A cover strip leaves the carriage of our linear module at each end and has to be pressed flat again by a small plastic shoe. Your part carries that shoe and presses it down with a few newtons, through every small rise of the strip.

Heights are from the module's underside, lengths from the carriage's middle. The hood offers two screw bosses, faces down at 69 mm, 54.5 mm out and 24 mm apart, for 2 mm screws. From each boss a rib 1 mm wide runs outward to 60 mm, its underside level with the boss's face; the ribs take the spring's moment. The shoe's top lies at 60 mm, 93.5 mm out; it has two 2.5 mm studs, 24 mm apart.

Between them, the strip's top falls from 65.3 mm at 58 mm out to 62 mm at 69 and 57.7 mm at 85. The hood's ceiling falls from 69 mm at 60 mm out to 62.6 mm at 101. Touch neither.

Dry and dusty, in constant use. 2,000 a year.

A leaf spring fills the narrow wedge between strip and ceiling and needs no pivot. It starts flat under the bosses, bends down by 15 degrees at 58.5 mm, and flattens again at the shoe. That keeps it more than 3 mm above the strip over most of its length.

The hood's ribs back the leaf as far as its bend, so it flexes over the 35 mm from there to the studs. Stainless 301 spring strip, 0.4 mm thick and 36 mm wide, gives 3EI/L³ = 3 × 193,000 × 0.192 / 35³ ≈ 2.6 N per mm. A rise of 0.3 mm then adds only about 0.8 N. The bend sees about 95 MPa for each millimetre, and the root with its two holes less, which is low for endless small movements.

The shape is the fitted one. The press comes from bending the leaf lower than it sits, by a millimetre or two, to be settled by test.

The 36 mm width surrounds both pairs of 2.6 mm holes and resists twist. It is laser-cut, then bent at 2 mm inside radius.

The part in FreeCAD (millimetres):

```python
"""Hold-down spring."""

import math
import FreeCAD as App
import Part
from FreeCAD import Vector

LIFT_END = 93
LEAF_T, LEAF_W, LEAF_ANGLE, LEAF_BEND_R = 0.4, 36, 15, 2
LEAF_X, LEAF_Z, LEAF_SCREW_X, LEAF_SCREW_Y = (51, 58.5, 96.5), 69, 54.5, 12  # root, knee, tip
SHOE_Z = 60
STUD_D = 2.5
SIDES = (-1, 1)
LEAF_FOOT_X = LEAF_X[1] + (LEAF_Z - LEAF_T - SHOE_Z) / math.tan(math.radians(LEAF_ANGLE))
SHOE_X = LIFT_END + 0.5
LEAF_HOLES = [(x, s * LEAF_SCREW_Y) for x in (LEAF_SCREW_X, SHOE_X) for s in SIDES]
LEAF_HOLE_D = STUD_D + 0.1

# the sharp corners of the two skins lie this far either side of the mid-line's corners
miter = LEAF_T / 2 * math.tan(math.radians(LEAF_ANGLE / 2))
top = [(LEAF_X[0], LEAF_Z), (LEAF_X[1] + miter, LEAF_Z), (LEAF_FOOT_X + miter, SHOE_Z + LEAF_T), (LEAF_X[2], SHOE_Z + LEAF_T)]
bottom = [(LEAF_X[0], LEAF_Z - LEAF_T), (LEAF_X[1] - miter, LEAF_Z - LEAF_T), (LEAF_FOOT_X - miter, SHOE_Z), (LEAF_X[2], SHOE_Z)]

points = [Vector(x, -LEAF_W / 2, z) for x, z in top + bottom[::-1]]
profile = Part.Face(Part.makePolygon(points + points[:1]))
leaf = profile.extrude(Vector(0, LEAF_W, 0))

# bends: inside radius on one skin, inside radius plus thickness on the other
for radius, corners in (
    (LEAF_BEND_R, (bottom[1], top[2])),
    (LEAF_BEND_R + LEAF_T, (top[1], bottom[2])),
):
    centres = [Vector(x, 0, z) for x, z in corners]
    edges = [e for e in leaf.Edges if any(e.CenterOfMass.distanceToPoint(c) < 1e-3 for c in centres)]
    leaf = leaf.makeFillet(radius, edges)

holes = [
    Part.makeCylinder(LEAF_HOLE_D / 2, LEAF_Z - SHOE_Z + 2, Vector(x, y, SHOE_Z - 1))
    for x, y in LEAF_HOLES
]
leaf = leaf.cut(holes)

result = leaf
Part.show(result)
```
